- Two of these sit end to end on a servo motor's shaft, carrying the magnets and closing their magnetic path.
- Shaft seat: 14.03 mm, ground.
- Magnets: eight per core, inner radius 11.5 mm, 38° of arc, 12.5 mm long, 1.64 g each. They are glued on and must be evenly spaced.
- The two cores together fill 25 mm of length. One is turned 7.5° from the other at assembly.
- Torque: 1.91 N m peak, shared by both.
- Speed: up to 5,000 rpm.
- 200,000 a year.

The same section runs through the whole 12.5 mm length, so the core can be pressed along its axis and sintered. Steel is needed to carry the flux. From a 14 mm bore to 23 mm outside there are 4.5 mm of it. Half a pole is 3.8 mm wide, so about 1 T at the magnet gives 3.8 / 4.5 = 0.84 T in the core, well short of saturation.

Eight ribs, 1.2 mm wide and 0.6 mm high, come with the pressing. The magnets leave 7° between them, 1.4 mm at that radius, so each rib spaces them with 0.1 mm to spare a side and no gluing jig is needed for pitch.

Glue alone holds them down. At 5,000 rpm a magnet pulls outward with about 0.00164 × 524² × 0.0128 = 5.8 N, on 95 mm² of glue: 0.06 MPa.

The bore is ground to 14.00 mm after sintering, because the 0.03 mm press fit needs a closer size than sintering holds.

The model, in CadQuery:

```python
"""Rotor core."""

import cadquery as cq

SHEET = 0.5
SHEETS = 50
STACK = SHEET * SHEETS
CORE_BORE = 14
POLES = 8
CORE_D = 23
CORE_RIB = (1.2, 0.6)

core = cq.Workplane("XY").circle(CORE_D / 2).circle(CORE_BORE / 2).extrude(STACK / 2)

ribs = (
    cq.Workplane("XY")
    .polarArray(CORE_D / 2, 180 / POLES, 360, POLES)
    .rect(2 * CORE_RIB[1], CORE_RIB[0])  # ribs space the magnets
    .extrude(STACK / 2)
)

result = core.union(ribs)
```
